The heart of a pipetting head is a block that holds 384 nozzles, 24 x 16 at 4.5 mm pitch, each pressed in on a 3.22 mm seat, with an O-ring of 1.0 mm cord above it round a 1.5 mm piston. From the array's centre, two 6 mm guide rods stand at 58.5 mm left and right; four 4.9 mm stripper columns pass through at 59 mm sideways and 27 mm front and back, their 7 mm springs seated 11 mm above the underside; the slide that carries everything bolts on 48 mm behind, a housing 45 mm in front leaves 134 mm of width, and a seal plate covers the top. Seating tips pushes the nozzles up with 600 N together, rooms are at 15 to 35 °C, and one block goes into each of 150 machines a year.

Nozzle pitch has to match the wells, so every seat is cut in one set-up from one milled piece of 6061-T6, together with the rods' bores.

Each channel is one straight 3.2 mm bore. The nozzle stops 1.2 mm below the top, and the space above it is the O-ring's gland. The radial gap is (3.2 - 1.5) / 2 = 0.85 mm, which squeezes the 1.0 mm cord by 15%. 

The block is 22 mm thick and hangs from its rear face. The row 29 mm behind the centre is weakest, where bores and spring pockets leave about 42 mm of width: 600 x 29 / (42 x 22² / 6) = 5 MPa. At the slide, 600 x 48 = 28,800 N mm tries to peel the lower edge away. Two rows of four M4 threads hold it; the lower row alone, 16 mm below the top edge, would see 450 N a screw.

The part in CadQuery (millimetres):

```python
"""Pump block. X and Y count from the array's centre, with the front toward -Y; Z counts from the bench under the machine, so the underside is at 212."""

import math
import cadquery as cq

COVER_WALL = 2.5
COLUMNS, ROWS, PITCH = 24, 16, 4.5  # SBS 384 wells
BLOCK_Z = 212
BLOCK_TOP = 234
GLAND_D = 3.2
BLOCK_X = (-66.5, 66.5)
BLOCK_Y = (-45, 48)
ROD_D = 6
ROD_Z = 220
ROD_SEAT = ROD_D - 0.03
COLUMN_D = 5
SPRING_SEAT_Z = 223
SLIDE_SCREW_X = (-59, -22, 22, 59)
SCREWS = {  # thread, length, grip
    "Block screw": (4, 12, 3.6),
    "Seal plate screw": (3, 8, 2.5),
    "Thumb screw": (3, 8, COVER_WALL),
}


def tapped(screw):
    """The diameter and depth of a screw's tapped hole."""
    d, length, grip = SCREWS[screw]
    return d, math.ceil(length - grip + 0.6 * d)


block = (
    cq.Workplane("XY", origin=(0, sum(BLOCK_Y) / 2, BLOCK_Z))
    .rect(BLOCK_X[1] - BLOCK_X[0], BLOCK_Y[1] - BLOCK_Y[0])
    .extrude(BLOCK_TOP - BLOCK_Z)
    .edges("|Z")
    .fillet(3)
)

# Rod seats, stripper columns with their spring seats, seal plate screws and channels
block = (
    block.copyWorkplane(cq.Workplane("XY", origin=(0, 0, BLOCK_TOP)))
    .pushPoints([(-58.5, 0), (58.5, 0)])
    .hole(ROD_SEAT, BLOCK_TOP - ROD_Z + 1)
    .rarray(118, 54, 2, 2)
    .cboreHole(COLUMN_D, 8.5, BLOCK_TOP - SPRING_SEAT_Z)
    .rarray(30, 80, 4, 2)
    .hole(*tapped("Seal plate screw"))
    .rarray(PITCH, PITCH, COLUMNS, ROWS)
    .hole(GLAND_D)
)

# Block screws in the back
block = (
    block.copyWorkplane(cq.Workplane("ZX", origin=(0, BLOCK_Y[1], 0)))
    .pushPoints([(z, x) for x in SLIDE_SCREW_X for z in (BLOCK_Z + 6, BLOCK_TOP - 6)])
    .hole(*tapped("Block screw"))
)

# Thumb screw in the front
block = (
    block.copyWorkplane(cq.Workplane("XZ", origin=(0, BLOCK_Y[0], 0)))
    .pushPoints([(9, 226)])
    .hole(*tapped("Thumb screw"))
)

result = block
```
